Four of these keep a 17 kg battery from rattling against the tray above it when a robot drives over rough ground, which makes 800 a year. The battery's top is 210 mm long (x) and 256 mm wide (y), and lies 4 mm under the tray; measured from its centre, it has hand grips within x ±50. Nuts 8 to 9 mm across stand out under the tray at (72, −44), (72, −100), (−77, −78) and (96, ±116). The battery is pushed up against the pads from below and may be changed in frost.

The gap is fixed at 4 mm, so the pad has to be thicker and soft. It is self-adhesive foam, 6 mm thick, squeezed by a third. It sticks to the tray and stays there when the battery drops out.

The free strip between the nuts and the battery's end is about 24 mm wide on the tighter side, from x −81 to −105. A pad 22 mm wide fits it and stays clear of the grips. The nuts at (96, ±116) stand in the strip's front twin, so the pads are centred at (±93, ±79) and end at y ±108, about 3.5 mm short of them. At 58 mm long, four pads cover 5,100 mm². If a bump throws the battery up with its own weight, 167 N, the foam sees 0.03 MPa.

All four are the same plain rectangle, cut by laser from sheet. Its corners are rounded by 3 mm, so they are less easily peeled off.

CAD program (build123d, mm):

```python
"""Battery pad, not yet squeezed, about its own centre; the four are centred at (±93, ±79) from the battery's centre."""

from build123d import *

PAD_SIZE = (22, 58)
PAD_T = 6


def outline(corners, plane=Plane.XY):
    """A polygon; a corner's third number is its radius."""
    area = sum(a[0] * b[1] - a[1] * b[0] for a, b in zip(corners, [*corners[1:], corners[0]]))
    with BuildSketch(plane) as sketch:
        Polygon(*[c[:2] for c in (corners if area > 0 else corners[::-1])], align=None)
        for x, y, radius in (c for c in corners if len(c) > 2):
            fillet(sketch.vertices().sort_by_distance((x, y, 0))[0], radius)
    return sketch.sketch


def plate(x0, x1, y0, y1, radius):
    return outline([(x0, y0, radius), (x1, y0, radius), (x1, y1, radius), (x0, y1, radius)])


with BuildPart() as pad:
    extrude(plate(-PAD_SIZE[0] / 2, PAD_SIZE[0] / 2, -PAD_SIZE[1] / 2, PAD_SIZE[1] / 2, 3), PAD_T)

result = pad.part
```
